Each half of a small air piston needs a soft body round its aluminium disc, to seal, guide and cushion. Heights run from the joint between the halves.

- Disc: 8.6 mm hub at the joint; brim 13.4 mm across, from 1.0 to 1.75 mm high at the rim, rising to 2.3 mm at the hub.
- Bore: 16 mm, greased. The body also guides the piston.
- Cap: its flat face stops the piston at 3.9 mm. Air enters through a central opening 9.45 mm across and must still spread when the piston rests there.
- Magnet: 14 x 11 x 1 mm, half in each body, held without rattle.
- Above the disc: on the front half a 7.5 mm rod neck, to be sealed; on the rear half a 7 mm screw head.
- Air must not leak through the joint.

Each stop brings 0.15 J with up to 201 N of air behind it. Range -20 to +80 °C, 10 bar. The mould has two parts. Make 40,000 a year.

Sealing, sliding and cushioning in 3.9 mm of height leave no room for separate pieces. One polyurethane body is injection moulded round the primed disc.

- Buffer: six pads, 0.8 mm high, from 9.6 to 13.8 mm across, so they land outside the air opening. Gaps of 0.6 mm let air through and leave 70 mm². With about 2 mm of polyurethane above the disc, I expect 0.45 mm of give, to be tested.
- Lip: 16.5 mm across when free, 1.5 mm long, facing the air. Its tip is at 3.2 mm, so 0.25 mm stays clear when the pads give.
- Guide: 15.85 mm across, below the lip.
- Magnet: a pocket 0.6 mm deep with six 0.2 mm knobs. Two halves leave 0.8 mm between knobs for a 1 mm ring, so it is gripped. Side play of 0.1 mm keeps it from swelling the guide.
- Leaks: a 0.2 mm bead seals the joint, and a 7.2 mm lining grips the neck.

CAD program (build123d, mm):

```python
"""Piston seal."""

from math import radians, tan
from build123d import *

BORE = 16
STROKE = 5
TRAVEL = STROKE + 0.2  # from buffer to buffer: the stroke is +1/-0, so it is never short
BODY_LENGTH = 35 + STROKE
CAP_THICK = 11
BARREL_LENGTH = BODY_LENGTH - 2 * CAP_THICK
EDGE_BREAK = 0.2
SPIGOT_LENGTH = 2.5
PISTON_HALF = (BARREL_LENGTH - 2 * SPIGOT_LENGTH - TRAVEL) / 2  # over the pads
DISC_THICK = 2.3
DISC_D = 13.4
DISC_HOLE_D = 5.2  # H7, on the rod's pilot; small enough to leave the screw's head its seat
DISC_HUB_D = 8.6
DISC_SEAT_D = 8.4
DISC_ROOT_D = 10.2
DISC_ROOT_R = 0.8
DISC_RISE = 1
DISC_RIM = 0.75
MAGNET_D = 14  # gives 5 to 10 mT at the position switches outside the bore; its side lobes stay under 1.5 mT, half of what trips one
MAGNET_BORE = 11
PAD_HEIGHT = 0.8  # buffer: 70 mm2 of pads on 2 of polyurethane, which gives 0.45 under the rated blow
PAD_COUNT = 6
PAD_BORE = 9.6  # lands outside the cap's air opening
PAD_D = 13.8
PAD_GAP = 0.6
PAD_DRAFT = 4
PISTON_FACE = PISTON_HALF - PAD_HEIGHT
GUIDE_D = BORE - 0.15
GUIDE_START = 0.3
GUIDE_END = 1.7
LIP_D = BORE + 0.5  # a slender lip that presses with about 8 N until the air loads it
LIP_EDGE = 2.95
LIP_TIP = 3.2
LIP_BEVEL = 0.15  # beyond the sealing edge: rides on the grease and keeps the mould's parting off the edge
LIP_FLAT = 0.3
LIP_GROOVE_D = 14.6
LIP_GROOVE_WIDTH = 0.3
JOINT_BEAD = 0.2  # stands past the joint face and seals the halves to each other
JOINT_BEAD_BORE = 9.4
LINING_SQUEEZE = 0.15  # a side, on the rod's neck
LINING_LAND = (2.6, 2.9)
POCKET_DEPTH = 0.6
POCKET_PLAY = 0.1  # a side, so that the magnet never swells the guide
KNOB_COUNT = 6
KNOB_D = 1
KNOB_HEIGHT = 0.2
ROD_NECK_D = 7.5  # the front half of the piston seals on it
DOWN = (Align.CENTER, Align.CENTER, Align.MAX)


def make_piston_disc():
    """Carrier of one piston half: a hub on z = 0 and a tapered brim under the buffer. It is not magnetic, so the field gets out."""
    with BuildPart() as disc:
        with BuildSketch(Plane.XZ) as section:
            Polygon(
                (0, 0),
                (DISC_HUB_D / 2, 0),
                (DISC_ROOT_D / 2, DISC_RISE),
                (DISC_D / 2, DISC_RISE),
                (DISC_D / 2, DISC_RISE + DISC_RIM),
                (DISC_SEAT_D / 2, DISC_THICK),
                (0, DISC_THICK),
                align=None,
            )
            fillet(section.vertices().sort_by_distance((DISC_ROOT_D / 2, DISC_RISE, 0))[0], DISC_ROOT_R)
        revolve(axis=Axis.Z)
        with Locations(Plane.XY.offset(DISC_THICK), Plane.XY.reverse()):
            CounterSinkHole(DISC_HOLE_D / 2, DISC_HOLE_D / 2 + EDGE_BREAK, counter_sink_angle=90)
    return disc.part


def piston_seal_body():
    """The moulding of one piston half before the disc's room is taken out."""
    neck, guide, lip = ROD_NECK_D / 2, GUIDE_D / 2, LIP_D / 2
    flare = PAD_HEIGHT * tan(radians(PAD_DRAFT))
    with BuildPart() as body:
        with BuildSketch(Plane.XZ):
            Polygon(
                (JOINT_BEAD_BORE / 2, -JOINT_BEAD),  # joint bead
                (MAGNET_BORE / 2 - POCKET_PLAY, -JOINT_BEAD),
                (MAGNET_BORE / 2 - POCKET_PLAY, POCKET_DEPTH),  # magnet pocket
                (MAGNET_D / 2 + POCKET_PLAY, POCKET_DEPTH),
                (MAGNET_D / 2 + POCKET_PLAY, 0),
                (guide - EDGE_BREAK, 0),
                (guide, GUIDE_START),  # guide surface
                (guide, GUIDE_END),
                (lip, LIP_EDGE),  # sealing lip
                (lip - LIP_BEVEL, LIP_TIP),
                (lip - LIP_BEVEL - LIP_FLAT, LIP_TIP),
                ((LIP_GROOVE_D + LIP_GROOVE_WIDTH) / 2, GUIDE_END),
                ((LIP_GROOVE_D - LIP_GROOVE_WIDTH) / 2, GUIDE_END),
                (PAD_D / 2 + flare, PISTON_FACE),
                (PAD_D / 2, PISTON_HALF),  # buffer
                (PAD_BORE / 2, PISTON_HALF),
                (PAD_BORE / 2 - flare, PISTON_FACE),
                (neck + LINING_SQUEEZE, PISTON_FACE),
                (neck - LINING_SQUEEZE, LINING_LAND[1]),  # lining that seals on the rod's neck
                (neck - LINING_SQUEEZE, LINING_LAND[0]),
                (neck + POCKET_PLAY, DISC_THICK),
                (neck + POCKET_PLAY, DISC_RISE),
                (JOINT_BEAD_BORE / 2, DISC_RISE),
                align=None,
            )
        revolve(axis=Axis.Z)

        # Gaps that part the buffer into pads and let the air through
        for k in range(PAD_COUNT):
            with BuildSketch(Plane.YZ.rotated((0, 0, 360 / PAD_COUNT * (k + 0.5)))):
                with Locations((0, PISTON_HALF)):
                    Trapezoid(PAD_GAP, PAD_HEIGHT, 90 - PAD_DRAFT, rotation=180, align=(Align.CENTER, Align.MIN))
            extrude(amount=LIP_GROOVE_D / 2, mode=Mode.SUBTRACT)

        # Knobs that grip the magnet
        with Locations((0, 0, POCKET_DEPTH)):
            with PolarLocations((MAGNET_D + MAGNET_BORE) / 4, KNOB_COUNT):
                Cylinder(KNOB_D / 2, KNOB_HEIGHT, align=DOWN)
    return body.part


with BuildPart() as seal:
    add(piston_seal_body())
    add(make_piston_disc(), mode=Mode.SUBTRACT)

result = seal.part
```
